One of these carries each finger of a myoelectric hand, and its screw drive. Datum: screw axis; z from the bearing shoulder to the finger, y to the hand's back, in mm.

- Motor: M10 x 0.5 nose, face at z −14.6. Bearings: 9 across, up to z 0. Then a bush, 5.5 across, 3 long.
- Crosshead: 7.4 high, trunnions 2.97 across and 12 over the ends, travels z 11.5 to 23.6. Its two links measure 8.1 overall.
- Nut: 7.4 square, 4 long, pushes the crosshead from behind and must not turn. With its buffer it reaches back to z 3.5 when the finger is straight.
- Finger: 3 mm pin at (y −7, z 36.1), 7.8 clear between its bushes. When straight, its two 1.5 mm cheeks lie along (−1.8, 28.4) to (−5.3, 30.3) and must stop there.
- Curling link: 3 thick, 2 mm pin at (−12.2, 33.1).
- Spring coil: 9.6 across at (−0.6, 30.5).
- Frame: face y −9, 3 thick, ends at z 25.1; M2.5 at z 12.1, 19.6; side lands 12.6 apart.

Load 1.9 N m at the finger pin. 800 a year, sweat.

Screw axis and finger pin must stay true to each other under load, so one block holds both. It is milled from 7075-T6 in four set-ups and anodised.

The body is 12.5 mm wide, to slide between the lands. An 8.5 mm channel clears the 8.1 mm links. Its floor lies 0.1 mm under the nut and keeps it from turning. Slots of 3.1 mm in its walls guide the trunnions. They begin at z 9.6, so the crosshead stays 0.4 mm off their end when the finger is straight.

At the front the block narrows to a fork 7.6 mm wide, which leaves 0.1 mm a side in the finger. A 3.2 mm slot takes the curling link. The finger pin's hole is reamed to 2.99 mm for a light press.

Two buttresses meet the cheeks 6.3 mm from the pin on average. There 1.9 N m is 300 N, on about 12 mm², or 25 MPa. A well with its floor at y −5.6 clears the coil. A heel stands on the frame's top edge and takes thrust off the two screws.

The part in build123d (millimetres):

```python
"""Knuckle housing. Carries a finger's motor, screw, nut and crosshead, and the finger itself; its heel stands on the frame's top edge"""

import math
from collections import namedtuple
from build123d import *

X = Vector(1, 0, 0)
Y = Vector(0, 1, 0)
PRESS = 0.01  # a 3 mm pin (m6) has its hole reamed this much under; a 2 mm pin (p6) is this much over its hole
PLAY = 0.03  # running clearance of the screw in its bush
COARSE = {1.6: 0.35, 2: 0.4, 2.5: 0.45, 3: 0.5, 4: 0.7}
NOSE_D = 10
NOSE_PITCH = 0.5
BEARING_D = 9
BEARING_W = 4
WAVE_SPRING = (6.6, 8.8, 0.6)  # bore, outside, fitted height: it takes up the stack's tolerance with 7 N, and a pull lands on the bush's flange
COLLAR_W = 1.5
COLLAR_Z = -WAVE_SPRING[2] - BEARING_W
SCREW_D = 4
SCREW_REAR = COLLAR_Z - COLLAR_W - BEARING_W
PILOT_END = 4.5  # from the motor's face, which seats on the case
CASE_W, CASE_REAR, CASE_BASE, CASE_BEVEL, CASE_WALL = 12.5, SCREW_REAR - PILOT_END, -9, 3.8, 3
SCREW_BUSH = (SCREW_D + PLAY, 5.5, CASE_WALL, 6.4, 0.3)  # bore, seat, length, flange, flange thickness
NOSE_TAP, NOSE_DRILLED = 3.8, 4.6
CHANNEL_W, CHANNEL_FLOOR, CHANNEL_R, RAIL_TOP, RAIL_END, RAIL_SLOT = 8.5, -3.8, 1.6, 4, 25.1, 3.1
TRUNNION_D = 2.97
DRAG_L = 19
CRANK = (6.4, -5.6)
COUPLER_FOOT = (-5.2, -3)
COUPLER_R = 2.75
FORK_W, FORK_SLOT, FORK_R, FORK_LUG_R = 7.6, 3.2, 3.3, 2.2
JOINT_PIN, LINK_PIN = 3, 2
LINK_W = 11.4
BASE_R = 4.2
CRANK_R = 2.4
BASE_PIN, KNUCKLE_SCREWS = (-7, 36.1), (12.1, 19.6)
BUTTRESS_FACE, TRUNNION_FREE = 4, 0.4  # the straight finger lies on two buttresses, over this length; its crosshead then stays clear of the rail slot's end
COIL_FLOOR, COIL_FROM, COIL_TO = -5.6, 26.5, 32.8  # the well for the return spring; its far end rises at 45 degrees
PLATE_FRONT = -3
PLATE_BACK = 0


def turned(point, angle):
    """A point (y, z) after its segment has bent by that angle."""
    c, s = math.cos(math.radians(angle)), math.sin(math.radians(angle))
    return (point[0] * c - point[1] * s, point[0] * s + point[1] * c)


def plus(a, b):
    return (a[0] + b[0], a[1] + b[1])


def way(angle):
    return Vector(math.cos(math.radians(angle)), math.sin(math.radians(angle)), 0)


def nut_place(pin):
    """Where the nut stands on the screw when its drag links end at that pin."""
    return pin[1] - math.sqrt(DRAG_L**2 - pin[0] ** 2)


def crank_pin(bent):
    return plus(BASE_PIN, turned(CRANK, bent))


def outline(*corners):
    """A face through corners (u, v), or (u, v, radius) where they are rounded."""
    points, edges, ends = [Vector(*c[:2]) for c in corners], [], []
    for k, (c, p) in enumerate(zip(corners, points)):
        a, b = (points[k - 1] - p).normalized(), (points[(k + 1) % len(points)] - p).normalized()
        r, half = c[2] if len(c) > 2 else 0, math.radians(a.get_angle(b)) / 2
        ends.append((p + a * (r / math.tan(half)), p + b * (r / math.tan(half))))
        if r:
            edges.append(Edge.make_three_point_arc(ends[-1][0], p + (a + b).normalized() * (r / math.sin(half) - r), ends[-1][1]))
    edges += [Edge.make_line(ends[k - 1][1], ends[k][0]) for k in range(len(ends)) if (ends[k - 1][1] - ends[k][0]).length > 1e-6]
    return upright(Face(Wire(edges)))


def belt(*wheels):
    """A face drawn counter-clockwise round circles (u, v, radius); a negative radius is a hollow, none a corner."""
    centres, radii, runs, edges = [Vector(*w[:2]) for w in wheels], [w[2] if len(w) > 2 else 0 for w in wheels], [], []
    for k in range(len(wheels)):
        span = centres[k] - centres[k - 1]
        out = math.degrees(math.atan2(span.Y, span.X) - math.acos((radii[k - 1] - radii[k]) / span.length))
        runs.append((centres[k - 1] + way(out) * radii[k - 1], centres[k] + way(out) * radii[k], out))
    for k, (start, end, out) in enumerate(runs):
        edges.append(Edge.make_line(start, end))
        following = runs[(k + 1) % len(runs)]
        if radii[k]:
            sweep = (following[2] - out) % 360 if radii[k] > 0 else -((out - following[2]) % 360)
            edges.append(Edge.make_three_point_arc(end, centres[k] + way(out + sweep / 2) * radii[k], following[0]))
    return upright(Face(Wire(edges)))


def upright(face):
    return face if face.normal_at().Z > 0 else -face


def across(face, width):
    """A side view (y, z) drawn out to a width."""
    return Solid.extrude(Plane.YZ.offset(-width / 2) * face, X * width)


def through(face, y0, y1):
    """A front view (x, z) drawn out from y0 to y1."""
    return Solid.extrude(Plane.XZ.offset(-y0) * face, Y * (y1 - y0))


Bore = namedtuple("Bore", "at way d depth kind blind", defaults=("drill", False))


def drilled(b):
    """The drill and its depth under a hole."""
    if b.kind == "tap":
        return b.d - COARSE[b.d], b.depth + (2 if b.blind else 3) * COARSE[b.d]
    return (round(b.d, 1) - 0.15, b.depth + 0.6) if b.kind == "ream" else (b.d, b.depth)


def bore(*bores):
    """Cuts holes in the piece being built."""
    for b in bores:
        d, depth = drilled(b)
        step = [(b.d / 2, b.depth)] * (b.kind != "drill") + [(d / 2, b.depth)] * (b.kind != "drill") + [(d / 2, depth), (0, depth + 0.3 * d)]
        profile = [(0, -0.6), (b.d / 2, -0.6), *(step if b.blind else [(b.d / 2, b.depth + 0.3), (0, b.depth + 0.3)])]
        add(Plane(Vector(b.at), z_dir=b.way) * Solid.revolve(Plane.XZ * outline(*profile), 360, Axis.Z), mode=Mode.SUBTRACT)


def cross_hole(point, width, d, kind="ream"):
    return Bore((width / 2, *point), -X, d, width, kind)


PLATE_T = PLATE_BACK - PLATE_FRONT


def drive_case():
    """Cuts the bevels, and the bore for bush, bearings and motor, in the piece being built."""
    half, seat = CASE_W / 2, SCREW_BUSH[1] / 2
    with BuildSketch(Plane.XY.offset(CASE_REAR)) as bevels:
        for side in (1, -1):
            add(outline((side * half, half), (side * (half - CASE_BEVEL), half), (side * half, half - CASE_BEVEL)))
    extrude(bevels.sketch, amount=RAIL_END - CASE_REAR, mode=Mode.SUBTRACT)
    revolve(Plane.XZ * outline((0, CASE_REAR), (NOSE_D / 2, CASE_REAR), (NOSE_D / 2, CASE_REAR + NOSE_TAP), ((NOSE_D - NOSE_PITCH) / 2, CASE_REAR + NOSE_TAP), ((NOSE_D - NOSE_PITCH) / 2, CASE_REAR + NOSE_DRILLED),
                               (BEARING_D / 2, CASE_REAR + NOSE_DRILLED + NOSE_PITCH / 2), (BEARING_D / 2, 0), (seat, 0), (seat, CASE_WALL), (0, CASE_WALL)), Axis.Z, mode=Mode.SUBTRACT)


def narrowed(face, width):
    """Cuts both sides of the piece being built back to a width, inside a side view."""
    for side in (1, -1):
        extrude(Plane.YZ.offset(side * width / 2) * face, amount=side * CASE_W, mode=Mode.SUBTRACT)


COUPLER_PIN = plus(BASE_PIN, COUPLER_FOOT)
KNUCKLE_SLOT_END = COUPLER_PIN[1] - COUPLER_R - 1.5
RAIL_FROM = nut_place(crank_pin(0)) - TRUNNION_D / 2 - TRUNNION_FREE
KNUCKLE_HOLES = [cross_hole(BASE_PIN, FORK_W, JOINT_PIN - PRESS), cross_hole(COUPLER_PIN, FORK_W, LINK_PIN), *(Bore((0, CHANNEL_FLOOR, z), -Y, 2.5, CHANNEL_FLOOR - CASE_BASE, "tap") for z in KNUCKLE_SCREWS)]


def buttress():
    """The extension stop, from the side: the flank of the inner link's crank lies flat on its slope, so a push on the straight finger's pad passes by the drive.
    100 N on the fingertip is 12.5 N m: 1.9 kN on the two slopes, 160 MPa, and 280 MPa in the base pin's bushes"""
    out = way(math.degrees(math.atan2(CRANK[1], CRANK[0]) - math.acos((BASE_R - CRANK_R) / math.hypot(*CRANK))))
    down, touch = Vector(out.Y, -out.X), Vector(*crank_pin(0)) + out * CRANK_R
    top, low = touch + down * ((-RAIL_SLOT / 2 - touch.X) / down.X), touch + down * BUTTRESS_FACE
    return outline((CASE_BASE, RAIL_END), (top.X, RAIL_END), (top.X, top.Y), (low.X, low.Y))


half, heel, end = CASE_W / 2, CASE_BASE - PLATE_T, BASE_PIN[1] + 10
with BuildPart() as housing:
    with BuildSketch(Plane.YZ):
        add(outline((CASE_BASE, CASE_REAR), (half, CASE_REAR), (half, CASE_WALL), (RAIL_TOP, CASE_WALL + half - RAIL_TOP, 2), (RAIL_TOP, RAIL_END, 1), (CASE_BASE, RAIL_END)))
        add(belt((heel, RAIL_END), (CHANNEL_FLOOR, RAIL_END), (*BASE_PIN, FORK_R), (*COUPLER_PIN, FORK_LUG_R)))
        with Locations((CASE_BASE - 1.1, RAIL_END - 1.1)):
            Circle(1.6, mode=Mode.SUBTRACT)  # relief for the frame's corner
        with Locations((0, RAIL_FROM + 15)):
            SlotOverall(30, RAIL_SLOT, rotation=90, mode=Mode.SUBTRACT)
    extrude(amount=half, both=True)
    narrowed(outline((-20, RAIL_END), (10, RAIL_END), (10, end), (-20, end)), FORK_W)
    add(across(buttress(), LINK_W))
    drive_case()
    add(through(outline((-CHANNEL_W / 2, CASE_WALL, CHANNEL_R), (CHANNEL_W / 2, CASE_WALL, CHANNEL_R), (CHANNEL_W / 2, end), (-CHANNEL_W / 2, end)), CHANNEL_FLOOR, half), mode=Mode.SUBTRACT)
    well = through(outline((-CHANNEL_W / 2, COIL_FROM, CHANNEL_R), (CHANNEL_W / 2, COIL_FROM, CHANNEL_R), (CHANNEL_W / 2, end), (-CHANNEL_W / 2, end)), COIL_FLOOR, 0)
    add(well & across(outline((COIL_FLOOR, RAIL_END), (0, RAIL_END), (0, COIL_TO - COIL_FLOOR), (COIL_FLOOR, COIL_TO)), CASE_W), mode=Mode.SUBTRACT)
    add(through(outline((-FORK_SLOT / 2, KNUCKLE_SLOT_END), (FORK_SLOT / 2, KNUCKLE_SLOT_END), (FORK_SLOT / 2, end), (-FORK_SLOT / 2, end)), -20, 0), mode=Mode.SUBTRACT)
    bore(*KNUCKLE_HOLES)

result = housing.part
```
